We need the push button in the roof of a toy aircraft. It works a switch on a circuit board below and must return by itself.

Datum: x from the centre plane, y rearward, z up from the floor. The roof's outside is at about z = 49.4 and it is about 1 mm thick. Its hole is 9.6 mm round at (0, -13), with a slot 4.2 mm wide running back to y = -6.8. Under the roof, two 1.8 mm pins at (±2.6, -28.4) stand on bosses that end at z = 48.3; the pins reach down to 46.5. The switch's plunger is at (0, -13), its top at z = 42.5. It needs 1.6 N and moves 0.25 mm.

Keep the finger force under 3 N. The button must not hold the switch down when released. Indoor and dry outdoor use, 200,000 a year.

A separate spring and guide would add parts to a cheap product, so cap, spring and stem are one ABS injection moulding. The cap is 9.2 mm round, which leaves 0.2 mm all round in the roof, and a tab fills the slot. It hangs on a leaf 4 mm wide and 1.2 mm thick, which bends about 13 mm in front of the cap's centre.

The stem ends at z = 42.7, so 0.2 mm stays free over the plunger. The full stroke is 0.2 + 0.25 = 0.45 mm. Bending the leaf that far takes 3 x 2,200 x 0.576 x 0.45 / 13³ = 0.8 N, and with the switch the finger feels about 2.4 N. Stress at the leaf's root is about 11 MPa, low for ABS.

The anchor has two 1.9 mm holes for the pins, where it is bonded. Two holes also keep the cap from turning in its opening. A power mark is sunk 0.3 mm into the top.

The part in CadQuery (millimetres):

```python
"""Power button. The cap hangs on a leaf that is bonded onto two pins under the roof; its stem works the switch."""

import math
import cadquery as cq

DRAFT = 1.0
GAP = 0.1  # between fixed mouldings
ROOF = [(-78, 42.7), (-73.7, 44.7), (-67, 47), (-58, 49), (-45, 50.3), (-31, 50.5), (-13, 49.4), (5, 47.9), (21, 46.2), (48, 42.6)]
CROWN_R, CREASE_X = 300, 16.5
BUTTON_Y, BUTTON_D, BUTTON_NECK, BUTTON_END = -13, 9.2, 3.8, -7
BUTTON_LEAF_Z, BUTTON_ROOT, BUTTON_PIN, BUTTON_PIN_D = (47.1, 48.3), -26, (2.6, -28.4), 1.8
SWITCH_Y = BUTTON_Y
SWITCH_H = 7
SWITCH_PLAY = 0.2
BOARD_Z, BOARD_T = 34.7, 0.8
BOTH = (1, -1)


def tan(degrees):
    return math.tan(math.radians(degrees))


def block(x0, x1, y0, y1, z0, z1):
    return cq.Workplane("XY", origin=(x0, y0, z0)).box(x1 - x0, y1 - y0, z1 - z0, centered=False)


def under_roof(wall=0):
    """All below the crowned middle panel of the roof."""
    spread = math.degrees(math.asin(CREASE_X / CROWN_R))
    crown = ROOF[5][1] - CROWN_R
    line = [(y, z - 1.05 * wall) for y, z in ROOF]
    return (
        cq.Workplane("YZ")
        .moveTo(*line[0])
        .spline(line[1:], includeCurrent=True)
        .lineTo(line[-1][0], 0)
        .lineTo(line[0][0], 0)
        .close()
        .revolve(2 * spread, (0, crown), (1, crown))
        .rotate((0, 0, crown), (0, 1, crown), -spread)
    )


def button_pins():
    return [(side * BUTTON_PIN[0], BUTTON_PIN[1]) for side in BOTH]


low, high = BUTTON_LEAF_Z

cap = (
    cq.Workplane("XY", origin=(0, BUTTON_Y, low))
    .circle(BUTTON_D / 2)
    .extrude(55 - low)
    .union(block(-BUTTON_NECK / 2, BUTTON_NECK / 2, BUTTON_Y, BUTTON_END, low, 55))
    .intersect(under_roof())
)
ring = (
    cq.Workplane("XY", origin=(0, BUTTON_Y, 45))
    .circle(5.8 / 2)
    .circle(4.2 / 2)
    .extrude(10)
    .cut(block(-1.2, 1.2, BUTTON_Y, 0, 45, 55))
)
for mark in (ring, block(-0.4, 0.4, BUTTON_Y - 0.8, BUTTON_Y + 3.2, 45, 55)):
    cap = cap.cut(mark.cut(under_roof(0.3)))

# leaf, anchor and stem
anchor_width = 2 * (BUTTON_ROOT - BUTTON_PIN[1]) - 0.4
anchor = (
    cq.Workplane("XY", origin=(0, BUTTON_PIN[1], low))
    .slot2D(2 * BUTTON_PIN[0] + anchor_width, anchor_width)
    .extrude(high - low)
    .faces(">Z")
    .workplane(origin=(0, 0, high))
    .pushPoints(button_pins())
    .cskHole(BUTTON_PIN_D + GAP, BUTTON_PIN_D + GAP + 0.2, 90)
)
leaf = block(-2, 2, BUTTON_ROOT - 1, BUTTON_Y - 3.5, low, high)

stem_end = BOARD_Z + BOARD_T + SWITCH_H + SWITCH_PLAY
stem_h = low - stem_end
stem = cq.Solid.makeCone(1, 1 + stem_h * tan(DRAFT), stem_h, cq.Vector(0, SWITCH_Y, stem_end), cq.Vector(0, 0, 1))

result = cap.union(leaf).union(anchor).union(cq.Workplane(obj=stem))
```
